This filter basket stands in a pool robot and is lifted out from above. Datum: centre of the floor inlet at the level of the support rails (y ±86); x forward, z up, mm.

- Inlet: 22 x 148. A soft lip round it measures 35.8 x 161.8 at z 10 when free; seal on it even if the basket rises by 5.
- Lift-out opening: x -85 to 85, y ±109. A motor box limits x to 71 from z 95 up.
- Guide ribs round the foot leave x -47.6 to 65.8 and y ±101.4 at z 0. The rear ones lean back to x -57 at z 30, in front of the tail roller's arch.
- Inlet flap, 195 wide: rod 3 mm, axis x -18, z 28.6; it closes on a rim at z 24 and opens 70 degrees. Two tails (y 80 to 97.5 on each side), level with its underside, reach 10 behind the axis and need a stop. A closing spring of 0.5 wire sits on the rod; one leg hangs at x -15.65, y 2.7 down to z 14.6, and needs a rest in front of it.
- Cover seats at z 161. Two front tongues, 19.4 wide, catch at z 150; two rear tabs catch at z 145.5; all at y ±44.

It holds about 4 L, up to 40 N wet, hung from the cover. Keep back 0.2 mm dirt, and let water drain on lifting. 30,000 a year.

Fine mesh needs a frame, and at this volume the frame is moulded straight over it: PP over four nylon panels that lie flush in the walls. PP is light and tough in pool water. One slide on each side forms the windows.

The walls are 2 mm thick, and the rear one leans back toward the top. That gives 4.0 L gross and about 3.85 L after corners and throat. A lip round the rim stiffens the mouth. In the front and rear walls the mesh starts 4 mm above the inner floor, so little water stays when the basket is lifted.

The mouth over the inlet has nearly upright walls for 7 mm, about 6 mm outside the inlet. The soft lip is wider than that, so it stays bent and sealed while the basket rises by 5 mm. Above it, a throat ends in the flap's seat. Two slots in front and ribs with barbs at the rear hold the cover, at 10 N for each of four catches. Dirt under about 0.6 mm can slip past the tongues, and open slots would miss the 0.2 mm asked for. So each slot has a rim 1 mm high round it on the outside, with a patch of the same mesh, 25 x 9 mm, heat-sealed over it. The tongues come 0.4 mm through the wall, and the rim keeps the mesh clear of them.

CAD program (build123d, mm):

```python
"""Basket. The brief's datum lies at x -50, z 26 here; x is forward and z up in both."""

import math
from build123d import *

SIDES = (-1, 1)  # right, left
X, Y, Z = Vector(1, 0, 0), Vector(0, 1, 0), Vector(0, 0, 1)
CUT = Mode.SUBTRACT
INLET_X = (-61, -39)
INLET_W = 74
BASKET = [(26, -97, 15, 100, 20, 8), (187, -129, 17.8, 105, 34, 8)]
BASKET_WALL, MESH_T, MESH_ROWS, MESH_LAP = 2, 0.5, ((62, 113), (119, 168)), 3
DRAIN_ROW = (32, 56)  # in the front and rear walls the mesh runs down to the floor, so the lifted basket drains
MOUTH = [(BASKET[0][0], 9.5), (31, 6.4), (38, 6.1)]  # z, and how far its wall lies outside the inlet
BASKET_CATCH = 176
THROAT_TOP = 50
SPINE_Y = 44
TONGUE_W = 20
TAB_X = BASKET[1][1] - 2.2
TAB_CATCH = 171.5
TAB_BARB = 1.6
FLAP_AT = (-68, 54.6)
FLAP_ROD_D = 3
FLAP_OPEN = 70
COIL_R = 2.35
COIL_WIRE = 0.5


def slope(degrees):
    return math.tan(math.radians(degrees))


def polar(r, degrees, z=0):
    return Vector(r * math.cos(math.radians(degrees)), r * math.sin(math.radians(degrees)), z)


def pin(d, at, length, axis=Z, draft=1):
    """A round boss or hole, d across at its root, that narrows along the axis."""
    base = Plane(origin=at, z_dir=axis)
    return Solid.make_cone(d / 2, d / 2 - length * slope(draft), length, base) if draft else Solid.make_cylinder(d / 2, length, base)


def plan(z, x0, x1, y0, y1, r=0, r_front=None):
    """A rectangle at height z; its corners at x0 have radius r, those at x1 r_front."""
    if not r:
        return Wire.make_polygon([(x0, y0, z), (x1, y0, z), (x1, y1, z), (x0, y1, z)])
    q = r_front or r
    corners = [(Vector(x1 - q, y0 + q, z), q), (Vector(x1 - q, y1 - q, z), q), (Vector(x0 + r, y1 - r, z), r), (Vector(x0 + r, y0 + r, z), r)]
    arcs = [[c + polar(a, 90 * k + t) for t in (-90, -45, 0)] for k, (c, a) in enumerate(corners)]
    return Wire([e for a, b in zip(arcs, arcs[1:] + arcs[:1]) for e in (Edge.make_three_point_arc(*a), Edge.make_line(a[2], b[0]))])


def pad(x, y, z, r=0, draft=1):
    """A rib, pad or pocket over the ranges x and y that narrows from z[0] to z[1]."""
    (x0, x1), (y0, y1), d = sorted(x), sorted(y), abs(z[1] - z[0]) * slope(draft)
    return Solid.make_loft([plan(z[0], x0, x1, y0, y1, r), plan(z[1], x0 + d, x1 - d, y0 + d, y1 - d, r and max(r - d, 0.5))], True)


def about(middle, half):
    return middle - half, middle + half


def grown(span, by):
    return span[0] - by, span[1] + by


def across(points, half, y=0):
    """A side profile of (x, z) points, drawn out across the robot."""
    return Solid.extrude(Face(Wire.make_polygon([(x, y - half, z) for x, z in points])), Y * 2 * half)


def row_at(rows, z):
    a, b = rows[0], rows[-1]
    return tuple(u + (v - u) * (z - a[0]) / (b[0] - a[0]) for u, v in zip(a, b))


def inlet_plan(z, d):
    """The inlet's outline, d outside it."""
    return plan(z, *grown(INLET_X, d), *about(0, INLET_W + d), 4 + d)


def basket_plan(z, d=0):
    _, x0, x1, w, rear, front = row_at(BASKET, z)
    return plan(z, x0 + d, x1 - d, d - w, w - d, rear - d, front - d)


def basket_wall(which):
    """The inner face of a wall (0 front, 1 left, 2 rear, 3 right), z into the basket, and the straight run at a height."""
    def run(z):
        _, x0, x1, w, rear, front = row_at(BASKET, z)
        d = BASKET_WALL
        return [[Vector(x1 - d, s * (w - front), z) for s in SIDES], [Vector(x, w - d, z) for x in (x1 - front, x0 + rear)],
                [Vector(x0 + d, -s * (w - rear), z) for s in SIDES], [Vector(x, d - w, z) for x in (x0 + rear, x1 - front)]][which]
    (a, b), (c, _) = run(MESH_ROWS[0][0]), run(MESH_ROWS[-1][1])
    face = Plane(origin=(a + b) / 2, x_dir=a - b, z_dir=(c - a).cross(b - a))
    return face, lambda z: [face.to_local_coords(p) for p in run(z)[::-1]]


def mesh_rows(which):
    return MESH_ROWS if which % 2 else (DRAIN_ROW, *MESH_ROWS)


def mesh_corners(which):
    _, run = basket_wall(which)
    (a, b), (d, c) = run(mesh_rows(which)[0][0] - MESH_LAP), run(MESH_ROWS[-1][1] + MESH_LAP)
    return [(p.X + way, p.Y) for p, way in ((a, 1), (b, -1), (c, -1), (d, 1))]


def basket_windows(which):
    """Drawn out level, the way the mould's slide leaves."""
    (face, run), columns, out = basket_wall(which), (4, 2, 3, 2)[which], polar(1, 90 * which)
    def corner(z, k, bar):
        a, b = run(z)
        a, b = a + X * (MESH_LAP - 1), b - X * (MESH_LAP - 1)
        return face.from_local_coords(a + (b - a) * (k / columns) + X * bar) - out * 0.2
    return [Solid.extrude(Face(Wire.make_polygon([corner(z0, k, 2.5), corner(z0, k + 1, -2.5), corner(z1, k + 1, -2.5), corner(z1, k, 2.5)])), out * 6) for z0, z1 in mesh_rows(which) for k in range(columns)]


(low, *_), (rim, *_) = BASKET
(x, z), turn = FLAP_AT, math.radians(FLAP_OPEN)
stop = x + (z - THROAT_TOP - 9 * math.cos(turn)) / math.sin(turn)  # the open flap's tail meets this edge
with BuildPart() as basket:
    add(Solid.make_loft([basket_plan(low), basket_plan(rim)], True))
    add(Solid.make_loft([basket_plan(low + BASKET_WALL, BASKET_WALL), basket_plan(rim + 1, BASKET_WALL)], True), mode=CUT)
    add(Solid.make_loft([basket_plan(rim, -2), basket_plan(rim - 2.2, -2)], True) - Solid.make_loft([basket_plan(rim + 1, 1), basket_plan(rim - 3, 1)], True))
    roof = MOUTH[-1][0]
    add(Solid.make_loft([inlet_plan(h + rise, d + BASKET_WALL) for (h, d), rise in zip(MOUTH, (1, 1, BASKET_WALL))], True))
    add(pad(grown(INLET_X, BASKET_WALL + 0.4), about(0, INLET_W + BASKET_WALL + 0.4), (roof + 1, THROAT_TOP), 6.4))
    add([Solid.make_loft([inlet_plan(*row) for row in MOUTH], True), pad(INLET_X, about(0, INLET_W), (roof, THROAT_TOP), 4)], mode=CUT)
    add([pad((stop, stop + 10), about(s * 88, 0.8), (z - 9, low + 1), draft=-1) for s in SIDES])
    add(pad((x + COIL_R + COIL_WIRE / 2 - 0.25, INLET_X[0] - 1), about(0, 5), (roof + 1, THROAT_TOP - 3)))
    add([basket_wall(which)[0] * Solid.extrude(Face(Wire.make_polygon([(*p, -MESH_T) for p in mesh_corners(which)])), Z) for which in range(4)], mode=CUT)  # the mesh lies flush
    add([window for which in range(4) for window in basket_windows(which)], mode=CUT)
    # a rim round each tongue's slot, on the outside; a patch of mesh, 25 x 9, is heat-sealed over it
    add([Rot(0, 90, 0) * pad(about(1.8 - BASKET_CATCH, 5), about(s * SPINE_Y, TONGUE_W / 2 + 3), (BASKET[1][2] - 1, BASKET[1][2] + 0.8)) for s in SIDES])
    add([pad((BASKET[1][2] - 5, BASKET[1][2] + 5), about(s * SPINE_Y, TONGUE_W / 2), (BASKET_CATCH - 4, BASKET_CATCH + 0.4), draft=0) for s in SIDES], mode=CUT)
    edge = BASKET[1][1] - 2
    for y in [s * SPINE_Y + k * 5 for s in SIDES for k in (-1, 0, 1)]:  # ribs that end in barbs for the cover's tabs
        add(Solid.make_loft([plan(h, edge + back, row_at(BASKET, h)[1] + 1, *about(y, half)) for h, back, half in ((rim - 2, 0, 0.95), (TAB_CATCH, -0.15, 0.8))], True))
        add(across([(edge + 1, TAB_CATCH), (TAB_X - TAB_BARB, TAB_CATCH), (TAB_X - TAB_BARB, TAB_CATCH + 0.6), (edge + 1, TAB_CATCH + 5.4)], 0.7, y))
    add(pin(FLAP_ROD_D + 0.2, (x, -110, z), 220, Y, 0), mode=CUT)

result = basket.part
```
